A 32 kg servo motor is fixed to a machine wall by this plate and must slide at least 20 mm on it to tension a belt, which pulls with 1.5 kN to the left, seen from the pulley, 43 mm in front of the wall. From the shaft axis, seen from the pulley: the motor has a 130 mm spigot 3.5 proud and a 10 mm flange with four 11 holes on a 165 circle at 45°, for M10 x 20 bolts from behind; the wall has two M10 bolts, 203 apart, on a line 56 to the right. That line is upright on some machines and leans 10.5° clockwise on others, while the motor stays upright; the pulley, 91 across, is already on the shaft, the setting must be fine, nothing may reach beyond 155 from the axis, and 1,000 plates are made a year.

Turning the plate and not the motor answers the two wall patterns. Eight M10 threads lie on the 165 mm circle, one set square to the plate and one 10.5° on, with 5 mm of steel between neighbours.

The plate is C45, laser cut, then bored and tapped. Its 130.1 mm bore centres the spigot and passes the pulley. Two lugs carry slots of 36 x 12 mm, in which an M10 bolt can travel 26 mm. An M8 thread through the right edge of each lug takes a screw that pushes on the wall bolt and so drives the plate to the right, against the belt; from the left edge it would drive the plate to the left and slacken the belt. The laser cuts the right edge upright beside the slot, 82 mm to the right of the axis, as a seat for the lock nut, which leaves 8 mm of thread up to the slot. An M8 x 35 screw then moves the plate 35 - 8 - 6.8 for the nut = 20.2 mm. Before it is turned in, its end stands 109 mm to the right of the axis and 105.5 mm above or below it, which is 152 mm away.

The thickness of 15 mm leaves 3.5 mm on either side of that M8. The flange bolts get 10 mm of thread and end 5 mm below the wall face. The belt's 1.5 kN × 43 mm = 65 N m can tip the plate about an edge 18 mm from the bolts, which adds 1.8 kN to each.

CAD program (FreeCAD, mm):

```python
"""Adapter plate."""

import math
import FreeCAD as App
import Part
from FreeCAD import Vector

LEAD = 0.6  # lead-in of bores and spigots
SPIGOT_PLAY = 0.1
SPIGOT_D = 130
BOLT_CIRCLE = 165
ADAPTER_SIZE, ADAPTER_THICK, ADAPTER_R, ADAPTER_TURN = (175, 166), 15, 13, 10.5
ADAPTER_BORE = SPIGOT_D + SPIGOT_PLAY  # the spigot keeps its standard size
LUG_FROM, LUG_TO, LUG_REACH, LUG_R = 24, 82, 115, 7
LUG_FOOT = 63  # below the lug's upright right edge, the plate widens to its full size down to here
ADAPTER_SLOT, ADAPTER_SLOT_AT = (36, 12), (56, 101.5)  # the lower lug mirrors the upper one
SMALL_HOLES = [(54, 81), (54, -81), (-76, 0)]
DOWN = Vector(0, 0, -1)


def polar(radius, angle):
    return radius * math.cos(math.radians(angle)), radius * math.sin(math.radians(angle))


def circle_of(diameter, count=4, start=45):
    return [polar(diameter / 2, start + 360 * k / count) for k in range(count)]


def figure(points):
    """A closed outline; a third number rounds that corner."""
    corners = [Vector(p[0], p[1], 0) for p in points]
    pieces = []  # the points of each corner: one if sharp, three on the arc if rounded
    for i, point in enumerate(points):
        corner = corners[i]
        if len(point) < 3:
            pieces.append([corner])
            continue
        radius = point[2]
        back = (corners[i - 1] - corner).normalize()
        ahead = (corners[(i + 1) % len(corners)] - corner).normalize()
        half = back.getAngle(ahead) / 2
        inward = (back + ahead).normalize()
        reach = radius / math.tan(half)
        middle = corner + inward * (radius / math.sin(half) - radius)
        pieces.append([corner + back * reach, middle, corner + ahead * reach])
    edges = []
    for i, piece in enumerate(pieces):
        edges.append(Part.LineSegment(pieces[i - 1][-1], piece[0]).toShape())
        if len(piece) == 3:
            edges.append(Part.Arc(*piece).toShape())
    return Part.Face(Part.Wire(edges))


def turn(points):
    """Revolves a section of (radius, z) about Z."""
    section = Part.makePolygon([Vector(r, 0, z) for r, z in points + points[:1]])
    return Part.Face(section).revolve(Vector(0, 0, 0), Vector(0, 0, 1), 360)


def drill(places, diameter, depth, direction=DOWN):
    return [Part.makeCylinder(diameter / 2, depth, place, direction) for place in places]


def looking(z, points):
    """Places on a level face."""
    return [Vector(x, y, z) for x, y in points]


def slot(x, y, length, width, depth):
    """A slot along X, from z = 0 up."""
    r = width / 2
    h = length / 2 - r
    a, b = Vector(x - h, y - r, 0), Vector(x + h, y - r, 0)
    c, d = Vector(x + h, y + r, 0), Vector(x - h, y + r, 0)
    wire = Part.Wire([
        Part.LineSegment(a, b).toShape(),
        Part.Arc(b, Vector(x + h + r, y, 0), c).toShape(),
        Part.LineSegment(c, d).toShape(),
        Part.Arc(d, Vector(x - h - r, y, 0), a).toShape(),
    ])
    return Part.Face(wire).extrude(Vector(0, 0, depth))


def mirrored(points):
    return points + [(x, -y, *rest) for x, y, *rest in points[::-1]]


ADAPTER_BOLTS = circle_of(BOLT_CIRCLE) + circle_of(BOLT_CIRCLE, start=45 + ADAPTER_TURN)
ADAPTER_SLOTS = [(ADAPTER_SLOT_AT[0], side * ADAPTER_SLOT_AT[1]) for side in (1, -1)]
# The belt pulls toward -X, so the screws enter from the right and drive the plate toward +X
TENSION_SEATS = [Vector(LUG_TO, y, ADAPTER_THICK / 2) for _, y in ADAPTER_SLOTS]
TENSION_DEPTH = LUG_TO - ADAPTER_SLOT_AT[0] - ADAPTER_SLOT[0] / 2 + 3
ADAPTER_OUTLINE = mirrored([(-ADAPTER_SIZE[0] / 2, ADAPTER_SIZE[1] / 2, ADAPTER_R), (LUG_FROM, ADAPTER_SIZE[1] / 2, LUG_R), (LUG_FROM, LUG_REACH, LUG_R - 2), (LUG_TO, LUG_REACH, LUG_R),
                            (LUG_TO, ADAPTER_SIZE[1] / 2), (ADAPTER_SIZE[0] / 2, LUG_FOOT, 3 * ADAPTER_R)])

plate = figure(ADAPTER_OUTLINE).extrude(Vector(0, 0, ADAPTER_THICK))
plate = plate.cut(turn([(0, 0), (ADAPTER_BORE / 2 + LEAD, 0), (ADAPTER_BORE / 2, LEAD), (ADAPTER_BORE / 2, ADAPTER_THICK), (0, ADAPTER_THICK)]))
plate = plate.cut([slot(x, y, *ADAPTER_SLOT, ADAPTER_THICK) for x, y in ADAPTER_SLOTS])
plate = plate.cut(drill(looking(ADAPTER_THICK, ADAPTER_BOLTS), 10, ADAPTER_THICK))
plate = plate.cut(drill(looking(ADAPTER_THICK, SMALL_HOLES), 6, ADAPTER_THICK))
plate = plate.cut(drill(TENSION_SEATS, 8, TENSION_DEPTH, Vector(-1, 0, 0)))

result = plate
Part.show(result)
```
